In the foot of a surveying instrument a small laser shines straight down to a ground mark, through the same hollow shaft that carries the supply leads. This part keeps those leads out of the beam, holds an 8 x 1 mm glass window, and shuts the foot's floor against rain and dust. Measured up from the foot's underside, the floor is 2.5 mm thick with a 20 mm hole, the shaft begins at 5 mm with a 13 mm bore, and a slip ring with a 3.5 mm beam hole ends at 35.5 mm; a 1.3 mm lead runs up beside the part, and below the floor a 38 mm opening is free. It carries no load, and 4,000 are needed each year.

One turned piece can be plug, window frame and tube, and with no load on it aluminium 6061 is enough. It is anodised black so that stray laser light dies on the bore.

The tube is bored 4 mm, wider than the 3.5 mm hole above, so it never clips the beam. At 6.4 mm outside it leaves 3.3 mm all round in the 13 mm shaft, which the 1.3 mm lead passes easily. It ends 33 mm up, 2.5 mm short of the slip ring, so the lead can get out.

At the bottom a 19.94 mm spigot centres it in the floor, and a 23 mm flange, 1.5 mm thick, covers the joint and gives the cement a face. The window lies in an 8.1 mm recess 1.3 mm deep, 0.3 mm back from the flange where it is less easily scratched.

The model, in FreeCAD:

```python
"""Beam tube, upright as fitted; the foot's underside lies at z = 44."""

import FreeCAD as App
import Part
from FreeCAD import Vector

SEAT_Z = 44  # the foot's underside
FOOT_WALL = 2.5
BEAM_HOLE = 20
BEAM_WINDOW = (8, 1)


def half_section(*corners):
    """Half the section of a round piece, from corners (diameter, z) or (diameter, z, chamfer)."""
    points = []
    for before, (d, z, *edge), after in zip(corners[-1:] + corners[:-1], corners, corners[1:] + corners[:1]):
        here = Vector(d / 2, 0, z)
        points += [here + (Vector(n[0] / 2, 0, n[1]) - here).normalize() * edge[0] for n in (before, after)] if edge else [here]
    return Part.Face(Part.makePolygon(points + points[:1]))


BEAM_TUBE_Z, BEAM_TUBE_BORE = (SEAT_Z - 1.5, 77), 4
BEAM_WINDOW_Z = BEAM_TUBE_Z[0] + BEAM_WINDOW[1] + 0.3

(low, high), spigot, floor, seat = BEAM_TUBE_Z, BEAM_HOLE - 0.06, SEAT_Z + FOOT_WALL - 0.2, BEAM_WINDOW[0] + 0.1
# shuts the foot, and keeps the leads out of the plummet's beam
tube = half_section((seat, low), (BEAM_HOLE + 3, low, 0.3), (BEAM_HOLE + 3, SEAT_Z), (spigot, SEAT_Z), (spigot, floor, 0.5), (BEAM_TUBE_BORE + 2.4, floor), (BEAM_TUBE_BORE + 2.4, high, 0.5),
                    (BEAM_TUBE_BORE, high), (BEAM_TUBE_BORE, BEAM_WINDOW_Z), (seat, BEAM_WINDOW_Z)).revolve(Vector(0, 0, 0), Vector(0, 0, 1), 360)

result = tube
Part.show(result)
```
